- Job: three posts locate a stowed sensor boom's first plate during launch, then let it slide straight off.
- Datum: the aluminium base plate's top face, z along the boom. Posts stand at (35, 60), (−70, 0) and (35, −60) mm, permanently fixed to the base.
- The boom plate's underside rests at z = 170. It is 6 mm thick, with a 10.4 mm hole over each post.
- Another unit may pass just above the plate, so nothing may stand proud of it.
- A lanyard holds the plate down; the posts take side load only: 7 kg at 6 g, shared by three.
- Three a year.

Each post is a cantilever. The side load is 7 × 9.81 × 6 / 3 = 137 N at 170 mm, or 23 N m at the root. A 16 mm bar has a section modulus of 402 mm³, so the stress is 58 MPa. That leaves margin in 6061 even where the weld has softened it.

At z = 170 the bar steps down to a 10 mm spigot. The shoulder carries the plate and the spigot locates it, with 0.2 mm of play all round so that three posts can enter three holes. The spigot is 5.5 mm long and ends half a millimetre below the plate's top. A 2 mm chamfer guides it in.

Shoulder and spigot are turned from bar in one clamping, so they share an axis.

The model, in build123d:

```python
"""Inner boom post."""

from build123d import *

POD_PLATE = 6
INNER_COIL = 170
BOOM_POST_D = 16
BOOM_SPIGOT = 10
UP = Align.CENTER, Align.CENTER, Align.MIN


def round_bar(r, z0, z1, mode=Mode.ADD, at=(0, 0)):
    with Locations((*at, z0)):
        Cylinder(r, z1 - z0, align=UP, mode=mode)


height = INNER_COIL

with BuildPart() as piece:
    round_bar(BOOM_POST_D / 2, 0, height)
    round_bar(BOOM_SPIGOT / 2, height, height + POD_PLATE - 0.5)
    chamfer(piece.edges().group_by(Axis.Z)[-1], 2)

result = piece.part
```
